- The gripping face of a machine vise; one on the fixed jaw and one on the moving jaw, interchangeable.
- Datum: the ways on which the jaws stand. Each jaw offers a flat iron seat, about 300 wide, from 4 to 70 above the ways, with a narrow ledge at its foot. The iron behind can be tapped for M10, 19 deep.
- Grips work 280 wide and at least 70 high above the ways, also when set a little off centre.
- Squeezed with up to 55 kN, often on rough sawn or cast skin.
- Nothing may stand out from the gripping face.
- Customers take it off, regrind it and put it back.
- Coolant, chips, 2,000 a year.

Rough skins under 55 kN call for a hard face, and regrinding for hardness right through. O1 tool steel gives both: it hardens in oil, with less distortion than a water quench. The plate is milled from flat bar, drilled while soft, hardened to 52 to 58 HRC, then ground on both faces and both long edges.

It is 320 × 77 × 16. From the ledge at 4 the top reaches 81 above the ways. The width lets a 280 blank sit 20 off centre.

Four M10 socket screws sit in counterbores 18 wide and 11 deep, so their 10 mm heads are 1 mm below the face. Each counterbore has a 0.5 radius at its foot, because a sharp corner invites quench cracks. The screw pattern is symmetrical, so a plate fits either jaw and either way up.

All outer edges are broken 0.4. Two vee grooves, 1 deep, run along the face.

The part in CadQuery (millimetres):

```python
"""Jaw plate, lying on its back: x runs along the jaw, y up it, z out of the gripping face.

The origin is the middle of the back face, 42.5 above the ways.
PLATE_SCREW_YS are places along x here, and GROOVE_Z is one along y.
"""

import cadquery as cq

BREAK = 0.4
PLATE_W, PLATE_H, PLATE_T = 320, 77, 16
GROOVE_Z, GROOVE_DEPTH = 25, 1
PLATE_SCREW_YS, PLATE_SEAT, SINK_R = (-111, -37, 37, 111), 5, 0.5
M10_CLEAR = 11
M10_SINK = 18

plate = (
    cq.Workplane("XY")
    .box(PLATE_W, PLATE_H, PLATE_T, centered=(True, True, False))
    .edges("|Z")
    .chamfer(BREAK)
    .faces("|Z")
    .edges()
    .chamfer(BREAK)
    .faces(">Z")
    .workplane(origin=(0, 0, PLATE_T))
    .pushPoints([(y, 0) for y in PLATE_SCREW_YS])
    .cboreHole(M10_CLEAR, M10_SINK, PLATE_T - PLATE_SEAT)
)
plate = (
    plate.edges("%CIRCLE")
    .edges(cq.selectors.RadiusNthSelector(-1))
    .edges("<Z")
    .fillet(SINK_R)
)

grooves = (
    cq.Workplane("YZ")
    .pushPoints([(-GROOVE_Z, PLATE_T), (GROOVE_Z, PLATE_T)])
    .polygon(4, 2 * GROOVE_DEPTH)
    .extrude(PLATE_W, both=True)
)

result = plate.cut(grooves)
```
